A cabinet unit needs a front door, 383 x 440 mm, hung at the left on 3/16 in pins. Positions are from the lower left corner of its inner face. The hinges are centred 60 and 380 mm up, each sharing 64 mm of edge with the cabinet's half, with the pin 5.8 mm in and 4 mm behind. A handle surround, 56 x 242 mm and centred at 332.5, 281, touches the inner face with its raised rim; the door must cover that rim. The handle's grip is 26 mm wide on the same centre and stands 86 mm in front when raised, and the door must still swing open past it. Two 6 mm closing screws sit at 374, 36 and 374, 404, and a 6.5 mm release stud at 255.5, 294. Indoor use, 3,000 a year.

A flat panel of this size would flex, so I fold all four edges of a 1.52 mm DC01 sheet. The rims are 13 mm deep, but 10 along the hinge side, where the edge swings back towards the cabinet's face. Two 64 mm notches in that rim make room for the hinges.

The window is 44 x 234 mm. It is smaller than the surround, so the door covers the rim by at least 1.5 mm all round. Its centre lies 4 mm farther from the hinges than the handle's. As the door opens, the window's far edge moves towards the hinges while it passes the raised grip, and the offset gives it the room, though only a millimetre or two.

The blank is punched on a turret and folded. Powder coating comes after the hinges and other fittings have been welded on, so that no bare steel is left around the welds.

The part in CadQuery (millimetres):

```python
"""Door."""

import cadquery as cq

GA16 = 1.52
STUD_D = 6.5
BREAKER_Z = 203.5
TOGGLE_RISE = 2
ESC_H = 242
ESC_Z = 270
CATCH_RISE = 89
FINGER_TOP = -16.5
DOOR_W, DOOR_H, DOOR_RIM, DOOR_CORNER = 383, 440, 13, 2 * GA16
WINDOW_W, WINDOW_H, WINDOW_R, WINDOW_X, WINDOW_Y = 44, ESC_H - 8, 3, 336.5, 283
DOOR_SCREWS = [(DOOR_W - 9, y) for y in (DOOR_H - 36, 36)]
DOOR_SHANK = 6
HINGES = (60, DOOR_H - 60)
HINGE_RIM, HINGE_NOTCH = 10, 64  # this rim is lower, to swing clear of the cabinet's face, and notched for its half of each hinge
DOOR_HANDLE_X, DOOR_HANDLE_Y = WINDOW_X - 4, WINDOW_Y - 2
HOOK_DROP = 3
HOOK_Y = DOOR_HANDLE_Y - ESC_Z + BREAKER_Z + TOGGLE_RISE + CATCH_RISE + FINGER_TOP + 2  # height of a hook welded on inside the door, 2 above the unit's door catch while the handle is off
DEFEAT_AT = (DOOR_HANDLE_X - 77, HOOK_Y + HOOK_DROP)

t, corner = GA16, DOOR_CORNER


def folded(plane, across, along, rim):
    """Sheet bent down at both sides, with an inner radius of one thickness."""
    return (
        plane.moveTo(0, t - rim)
        .lineTo(0, t - corner)
        .tangentArcPoint((corner, t), relative=False)
        .lineTo(across - corner, t)
        .tangentArcPoint((across, t - corner), relative=False)
        .lineTo(across, t - DOOR_RIM)
        .lineTo(across - t, t - DOOR_RIM)
        .lineTo(across - t, t - corner)
        .tangentArcPoint((across - corner, 0), relative=False)
        .lineTo(corner, 0)
        .tangentArcPoint((t, t - corner), relative=False)
        .lineTo(t, t - rim)
        .close()
        .extrude(along - 2 * corner)
    )


door = folded(cq.Workplane("XZ", origin=(0, DOOR_H - corner, 0)), DOOR_W, DOOR_H, HINGE_RIM).union(
    folded(cq.Workplane("YZ", origin=(corner, 0, 0)), DOOR_H, DOOR_W, DOOR_RIM)
)

notches = (
    cq.Workplane("XY", origin=(0, 0, -t))
    .pushPoints([(0, y) for y in HINGES])
    .rect(2 * corner, HINGE_NOTCH)
    .extrude(-HINGE_RIM)
)
window = (
    cq.Workplane("XY", origin=(WINDOW_X, WINDOW_Y, 0))
    .rect(WINDOW_W, WINDOW_H)
    .extrude(t)
    .edges("|Z")
    .fillet(WINDOW_R)
)
screw_holes = cq.Workplane("XY").pushPoints(DOOR_SCREWS).circle(DOOR_SHANK / 2 + 0.2).extrude(t)
defeat_hole = cq.Workplane("XY").pushPoints([DEFEAT_AT]).circle(STUD_D / 2 + 0.15).extrude(t)

result = door.cut(notches).cut(window).cut(screw_holes).cut(defeat_hole)
```
